Two pivots, 140 mm apart, must keep exactly that distance so that a robot's gripper stays level. Your link joins them.

At each pivot a 5 mm shoulder screw, with 3 mm of M3 thread, fastens into your link. The neighbouring lever turns on its shoulder. The lower lever lies on one side of you and the upper one on the other, with 4.36 mm between their facing planes.

A hub 23 mm across turns in your plane, its axis 31 mm from the lower pivot. With the arm at its lowest, the line between your pivots passes 16.9 mm from that axis. The pull is 50 N at most, and each lever takes it about 4 mm to its own side of your mid-plane. Quantity: 300 a year, used indoors.

Strength hardly matters here: 50 N on a section of 8 × 3.04 mm is 2 N/mm². Acting 4 mm off the mid-plane, it also bends the sheet, with 200 N mm on 12.3 mm³, or 16 N/mm². The sum of 18 is far below the 240 N/mm² at which 6061-T6 yields. Room and pitch decide the shape.

The hub limits the width. At the arm's lowest, 16.9 − 11.5 − 4 leaves 1.4 mm beside a rod 8 mm wide. Across, 3.04 mm sheet leaves 0.66 mm to each lever, and it just takes the screws' 3 mm of thread.

The ends widen to eyes 15 mm across, which give the threads material all round, with 5 mm radii where they meet the shank.

The outline is laser-cut from 6061-T6. The threads set the pitch, so both eyes are drilled and tapped in one jig. That repeats the 140 mm from rod to rod. Tumbling finishes it.

The part in FreeCAD (millimetres):

```python
"""Rear level rod."""

import FreeCAD as App
import Part
from FreeCAD import Vector

PLATE_T = 3.04
UPPER_L = 140
EYE_R = 7.5
LEVEL_ROD_W = 8
PIVOT_THREAD = 3

length = UPPER_L
width = LEVEL_ROD_W
first_eye = PIVOT_THREAD

rod = Part.makeBox(length, width, PLATE_T, Vector(0, -width / 2, 0))
rod = rod.multiFuse([
    Part.makeCylinder(EYE_R, PLATE_T),
    Part.makeCylinder(EYE_R, PLATE_T, Vector(length, 0, 0)),
]).removeSplitter()

# upright edges where the bar meets the eyes
corners = [
    e for e in rod.Edges
    if abs(abs(e.CenterOfMass.y) - width / 2) < 0.01
    and abs(e.CenterOfMass.z - PLATE_T / 2) < 0.01
]
rod = rod.makeFillet(5, corners)

rod = rod.cut(Part.makeCylinder(first_eye / 2, PLATE_T))
rod = rod.cut(Part.makeCylinder(PIVOT_THREAD / 2, PLATE_T, Vector(length, 0, 0)))

result = rod
Part.show(result)
```
